An indoor robot's 200 mm drive wheel needs an axle that takes torque from a gearbox, which must carry none of the wheel's load. Take the inboard face of the inner bearing as zero, outboard positive. Two 6004 bearings (bore 20) sit at 0 to 12 and 40 to 52 mm, with a loose spacer between their inner rings. The gearbox's hollow output has a 14 mm bore, 26.5 mm deep, with a 5 mm keyway, and its face is at -5.5. The wheel's hub has a 20 H7 bore with a 6 mm keyway and runs from 52 to 88; a 3 mm washer and an M8 x 16 screw hold it. The wheel carries up to 340 N at 64 mm, with 8 N m continuous and 20 N m peak torque. Yearly need: 600.

The bearings, spacer and wheel are clamped against one collar, 25 mm across and 4.5 mm wide, just inboard of zero. It stops 1 mm short of the gearbox, so no end load reaches it. The outer end stops 1 mm inside the hub's face, so the M8 screw squeezes hub, bearing rings and spacer together.

Stainless 303 turns cleanly and needs no coating on its fits. The bearing seat is 20.01 mm for a light press; the wheel seat is 19.97 mm so that the wheel slides on. The gearbox end is 13.98 mm.

That end is the weakest section: 20 N m gives 37 MPa in torsion before the keyway's effect, and about 73 MPa on the side of the keyway for the 5 x 18 key. Bending is small, 340 N × 18 mm beyond the outer bearing, or 8 MPa. The two keyways are milled after turning, and the M8 thread is 22 mm deep.

The model, in build123d:

```python
"""Axle. Z = 0 is its gearbox end and Z points outboard; the inner bearing's inboard face, the brief's zero, is at Z = 30."""

from build123d import *

TAP_DRILL = {3: 2.5, 4: 3.3, 5: 4.2, 6: 5, 8: 6.8}
AXLE = [(13.98, 25.5), (25, 4.5), (20.01, 52), (19.97, 35)], []
AXLE_KEYS = [(5, 18, 12.5, 7), (6, 25, 101, 10)]  # DIN 6885 keys: width, length, middle, radius of the shaft
AXLE_TAP = (8, 22)
LEAD_IN = 0.5


def contour(steps, way):
    """(radius, z) along the steps of a shaft (way 1) or a bore (-1), with a lead-in on every edge that stands out."""
    points, z = [], 0
    for k, (d, length) in enumerate(steps):
        near = [steps[i][0] if 0 <= i < len(steps) else d - way * 9 for i in (k - 1, k + 1)]
        first, last = (way * (d - other) > 4 * LEAD_IN for other in near)
        points += [(d / 2 - way * LEAD_IN, z), (d / 2, z + LEAD_IN)] if first else [(d / 2, z)]
        z += length
        points += [(d / 2, z - LEAD_IN), (d / 2 - way * LEAD_IN, z)] if last else [(d / 2, z)]
    return points


def revolved(profile):
    with BuildPart() as part:
        with BuildSketch(Plane.XZ):
            Polygon(*profile, align=None)
        revolve(axis=Axis.Z)
    return part.part


def turned(outside, inside):
    outer = contour(outside, 1)
    return revolved(outer + (contour(inside, -1)[::-1] or [(0, outer[-1][1]), (0, 0)]))


def make_key(width, length, middle, radius):
    """A parallel key where it sits on a shaft along Z, on the side of +Y."""
    with BuildPart() as part:
        with BuildSketch(Plane((0, radius - 0.6 * width, middle), (0, 0, 1), (0, 1, 0))):
            SlotOverall(length, width)
        extrude(amount=width)
    return part.part


def end_tap(d, depth, z):
    """A blind tapped hole, down from z, with the rest of its tap hole."""
    core = TAP_DRILL[d] / 2
    return revolved([(0, z), (0, z - depth - 4 - 0.6 * core), (core, z - depth - 4), (core, z - depth), (d / 2, z - depth), (d / 2, z)])


steps = AXLE
keys = AXLE_KEYS
tap = AXLE_TAP

with BuildPart() as part:
    add(turned(*steps))
    add([make_key(*key) for key in keys], mode=Mode.SUBTRACT)
    add(end_tap(*tap, sum(length for _, length in steps[0])), mode=Mode.SUBTRACT)

result = part.part
```
